Design the palm side of a cloth sheath that holds an index finger to the air-driven back of a therapy glove.

Datum: the middle of the sheath's mouth, on the top face of its back.

- The back is 18 mm wide and 1.5 mm thick. It curves down on a radius of 55.9 mm through 54°, then runs 4 mm straight. This part joins its edges along both sides and round its tip, whose corners have a radius of 7 mm.
- A plastic strip 18 mm wide lies on the back. Its four raised seats, each 9 mm long and under a clip, are 17.5 mm apart, the first centred over the mouth. The same seam catches their edges.
- At the mouth the finger is 18 mm wide and 17 mm deep, measured from the underside of the back.
- A crease of the finger lies 12 mm in from the mouth.
- When the glove opens the hand, this part lifts the finger with up to 2 N.
- It must bend with the finger into a fist, without a seam under the fingertip's pad.
- Quantity: 30,000 a year.

A separate floor and two sides would put seams where the finger presses. One piece of 1.5 mm stretch neoprene does all three: die cut flat, with its sides rolled up to meet the back, so the only seam runs beside the back and round its tip.

The rolls have an inside radius of 4 mm, close to a finger's own shape. Between the sides there is 18 mm, and 17 mm under the back at the mouth, so the finger fills the mouth. The floor runs straight from the mouth to the tip of the back; the upper edges of the sides are cut to follow the back's curve.

At the crease, 12 mm in, a slit 9 mm across and 3 mm long lets the cloth close up there when the finger bends.

CAD program (CadQuery, mm):

```python
"""Index stall. The origin is the middle of the mouth on the outside of the floor, about 20 mm under the brief's datum.

y runs along the floor, which slopes down by 10.6 degrees from the back's direction at the mouth; z points toward the back."""

import math
import cadquery as cq

BEND_PITCH = 17.5  # clip to clip along the strip
SLACK = 18
CLOTH_T = 1.5
KNUCKLE_BENDS = 2
STALL_W = 21
STALL_R = 4
CREASE, CREASE_Y = (9, 3, 1.4), 12  # the slit for the finger's crease
bends, curl, depth, reach = 5, SLACK, 20, 4


def curl_radius(curl):
    """Of the strip's underside."""
    return BEND_PITCH / 2 / math.sin(math.radians(curl / 2))


def round_arc(radius, angle):
    return cq.Location((0, 0, -radius), (1, 0, 0), -angle) * cq.Location((0, 0, radius))


def stall_end():
    """The place of the last clip, seen from the mouth of the stall."""
    return round_arc(curl_radius(curl), curl * (bends - KNUCKLE_BENDS))


def stall_floor():
    """The plane of a stall's palm side, which runs straight from its mouth to the tip of its back."""
    mouth_z = CLOTH_T - depth
    _, tip_y, tip_z = (stall_end() * cq.Location((0, reach, -CLOTH_T))).toTuple()[0]
    slope = math.degrees(math.atan2(tip_z - mouth_z, tip_y))
    return cq.Location((0, 0, mouth_z), (1, 0, 0), slope) * cq.Location((0, 0, -CLOTH_T))


STALL_FLAT, STALL_ROLL = STALL_W / 2 - STALL_R - CLOTH_T, math.pi / 2 * (STALL_R + CLOTH_T / 2)
ROLL_TOP = STALL_R + CLOTH_T


def stall_side():
    """Half of the palm side, unrolled into the plane of its wall: (along, height, corner radius)."""
    radius, floor = curl_radius(curl), stall_floor().inverse
    apex = radius * math.tan(math.radians(curl * (bends - KNUCKLE_BENDS) / 2))
    half = [(0, ROLL_TOP + CLOTH_T, CLOTH_T)]
    for place, corner in (
        (cq.Location((0, 0, 0)), 0),
        (cq.Location((0, apex, 0)), round(radius - 0.1, 1)),
        (stall_end() * cq.Location((0, reach, 0)), STALL_R),
    ):
        _, along, height = (floor * place).toTuple()[0]
        half.append((along, height, corner))
    return half


half = stall_side()
length = half[-1][0]
middle = ROLL_TOP - STALL_ROLL - STALL_FLAT  # the pattern's middle line, unrolled

points = [(0, middle), (length, middle), *[(y, z) for y, z, _ in half[::-1]]]
outline = cq.Sketch().polygon([*points, points[0]])
for y, z, radius in half:
    if radius:
        outline = outline.reset().vertices(cq.selectors.NearestToPointSelector((y, z, 0))).fillet(radius)
outline = outline.reset()

side = cq.Workplane("YZ", origin=(STALL_W / 2 - CLOTH_T, 0, 0)).placeSketch(outline).extrude(CLOTH_T)


def roll_section(share):
    """The cloth's section after that share of the roll from floor to wall."""
    x, z = STALL_W / 2 - CLOTH_T / 2, ROLL_TOP - (1 - share) * STALL_ROLL
    cut = cq.Edge.makeLine(cq.Vector(x, -100, z), cq.Vector(x, 100, z)).intersect(side.val())
    ends = [v.Y for v in cut.Vertices()]
    a, b = min(ends), max(ends)
    turn = math.radians(90 * share)
    corners = [(a, ROLL_TOP), (b, ROLL_TOP), (b, STALL_R), (a, STALL_R)]
    return cq.Wire.makePolygon(
        [cq.Vector(STALL_FLAT + r * math.sin(turn), y, ROLL_TOP - r * math.cos(turn)) for y, r in corners],
        close=True,
    )


roll = cq.Workplane(obj=cq.Solid.makeLoft([roll_section(n / 8) for n in range(9)]))

# the wall above the roll
wall = side.intersect(
    cq.Workplane("XY", origin=(0, 0, ROLL_TOP)).box(200, 200, 100, centered=(True, True, False))
)
flank = wall.union(roll)

# the floor, with the slit
slit = (
    cq.Workplane("XY", origin=(0, CREASE_Y, -1))
    .rect(CREASE[0], CREASE[1])
    .extrude(CLOTH_T + 2)
    .edges("|Z")
    .fillet(CREASE[2])
)
floor = cq.Workplane("XY").box(2 * STALL_FLAT, length, CLOTH_T, centered=(True, False, False)).cut(slit)

result = floor.union(flank).union(flank.mirror("YZ"))
```
